We need the rear wall panel of a two-person glove box. It lets light in, keeps the gas in and carries three cable entries.

- Datum: the panel's centre.
- The aluminium frame has grooves 7 mm wide and 12 mm deep, with a rubber lining. Their bottoms are 1705 mm apart across and 650 mm apart in height.
- Cable entries: threaded necks of 64 mm, 255 mm above the centre, at the middle and 780 mm to either side. Each has a 90 mm flange outside and a nut of the same width inside, and both need flat panel under them.
- Steady overpressure up to 1 mbar. The panel may bow 10 mm at most.
- -20 to +70 °C, including transport. It may neither jam in the grooves nor leave them.
- Wiped with mild soap and water.
- Yearly need: 100.

Stiffness decides the thickness. Between the lips the panel spans 650 - 24 = 626 mm. In 5 mm acrylic, 1 mbar bows it 0.127 × 100 Pa × 0.626⁴ / (3.2 GPa × 0.005³) = 4.9 mm. The same formula gives 23 mm for a 3 mm sheet, more than twice what is allowed. Both are the bow at first: under steady pressure acrylic creeps, and over years at room temperature its modulus falls to about half, 1.6 GPa. The 5 mm sheet then bows 9.8 mm, which only just passes, and only at room temperature. The price is weight: 1.697 × 0.642 × 0.005 m × 1190 kg/m³ = 6.5 kg.

Under steady pressure at 70 °C the panel as drawn misses the 10 mm limit: acrylic's modulus falls to 1 GPa or less, and the bow reaches 4.9 × 3.2 / 1 = 16 mm. The sheet must change to 6 mm polycarbonate, with a 12 mm wide edge milled down to 5 mm for the grooves. Under long load at 70 °C it keeps about 1.2 GPa and bows 0.127 × 100 Pa × 0.626⁴ / (1.2 GPa × 0.006³) = 7.5 mm. It grows no more than acrylic, so outline and holes stay, but it is cut on a router, as a laser chars it.

Acrylic is clear, and a laser cuts the flat sheet with its three holes in one setting.

The panel measures 1697 x 642 mm, which leaves 4 mm to each groove bottom. At 70 °C half the length grows 848 × 50 × 7×10⁻⁵ = 3 mm, so it does not jam. At -20 °C it shrinks 2.4 mm, and more than 5 mm stays between the lips.

The holes are 65 mm, for 0.5 mm of play round each neck. The 90 mm flanges then end 13 mm below the upper lips.

CAD program (CadQuery, mm):

```python
"""Back pane."""

import cadquery as cq

WIDTH = 1745
HEIGHT = 690
CORE = 20
RAIL_L = WIDTH - 2 * CORE
THICK = 5
PANE_PLAY = 4  # room in the grooves to grow up to 70 C
HOLE_PLAY = 1
FITTING_THREAD = 64  # M64 x 2
LEAD_INS_X = (-780, 0, 780)
FITTING_DROP = 90

holes = [(x, HEIGHT / 2 - FITTING_DROP) for x in LEAD_INS_X]
d = FITTING_THREAD + HOLE_PLAY

result = (
    cq.Workplane("XY")
    .box(RAIL_L - 2 * PANE_PLAY, HEIGHT - 2 * CORE - 2 * PANE_PLAY, THICK)
    .faces(">Z")
    .workplane(origin=(0, 0, 0))
    .pushPoints(holes)
    .hole(d)
)
```
